A small lift raises and turns a 7 mm column that carries a sampling arm. This part ties the tops of the two guide rods together and guides the column.

Datum: column axis; z = 0 at the rods' top ends.
- Rods: 8 mm, tapped M4, at (-75, 0) and (-19, 30).
- Column bush: 9 mm outside, 7.5 mm long with its flange of 14 × 1 mm, pressed in from below.
- Lead screw: ends 1 mm below z = 0 at (-47, 15).
- Carriage: fully up, its top is 3 mm below z = 0, and 2 mm rubber rings on the rods stop it against this part. Its motor then reaches up to z = 4, from x = 15.6 on.
- Light fork, hung below by an M3 screw at (-75, 35.5).
- Sheet hood, lying flat on top, with M3 screws at (-58, 0) and (-22, 10) and a 10.5 mm hole round the bush. Its walls stand at x = -90.5 and 64.5, y = -24 and 45.

A 30 N knock at the arm's tip, 128 mm out, puts up to 360 N sideways on the bush when the lift is fully up. The column must not bind anywhere in 75 mm of travel. Quantity: 150 a year.

Binding is the risk here: two rods and a column, fixed in a base and a carriage, never match three tight holes. So only the bush is a fit. The rod screws pass 4.5 mm holes, and the plate floats 0.25 mm each way until it is set with the lift at the top and tightened.

It is 5 mm 6061 aluminium, 97 × 52 mm, with a laser-cut outline. All holes are made in one set-up on the mill, since the bush needs a true 9 mm bore.

Counterbores of 8.5 × 2.4 mm sink the M4 button heads, 2.2 mm high, so the hood lies flat. They leave 2.6 mm under each head. The three M3 threads go right through.

The plate backs only 5 mm of the bush's length. At 360 N the bush sees 360 / (7 × 5) = 10.3 MPa there, which a filled nylon bush stands. The float has a price: a hard knock with the lift fully up may shift the plate, and it then has to be set again.

CAD program (FreeCAD, mm):

```python
"""Top plate."""

import FreeCAD as App
import Part
from FreeCAD import Vector

CLEAR = {3: 3.4, 4: 4.5}
FORK_SCREW = 13.5
RODS = [(-75, 0), (-19, 30)]
CARRIAGE_T = 16
PIN_AT = (RODS[0][0], 14, CARRIAGE_T - 3)
LIFT_FORK_Y = 22
TOP_PLATE_T, TOP_PLATE_X, TOP_PLATE_Y = 5, (-85, 12), (-11, 41)
TOP_SINK = (8.5, 2.4)  # the plate floats on its screws, which are tightened with the carriage at the top
HOOD_SCREWS = [(-58, 0), (-22, 10)]
COLUMN_BUSH = (9, 7.5, 14)


def bore(d, depth, places):
    return [Part.makeCylinder(d / 2, depth, Vector(x, y, TOP_PLATE_T - depth)) for x, y in places]


def between(xs, ys):
    """A rectangle from its edges."""
    return Part.makePlane(xs[1] - xs[0], ys[1] - ys[0], Vector(xs[0], ys[0], 0))


TOP_PLATE_THREADS = [*HOOD_SCREWS, (PIN_AT[0], LIFT_FORK_Y + FORK_SCREW)]

plate = between(TOP_PLATE_X, TOP_PLATE_Y).extrude(Vector(0, 0, TOP_PLATE_T))
corners = [e for e in plate.Edges if e.BoundBox.ZLength > TOP_PLATE_T / 2]
plate = plate.makeFillet(5, corners)

plate = plate.cut(
    bore(COLUMN_BUSH[0], TOP_PLATE_T, [(0, 0)])
    + bore(3, TOP_PLATE_T, TOP_PLATE_THREADS)
    + bore(CLEAR[4], TOP_PLATE_T, RODS)
)
plate = plate.cut(bore(*TOP_SINK, RODS))

result = plate.removeSplitter()
Part.show(result)
```
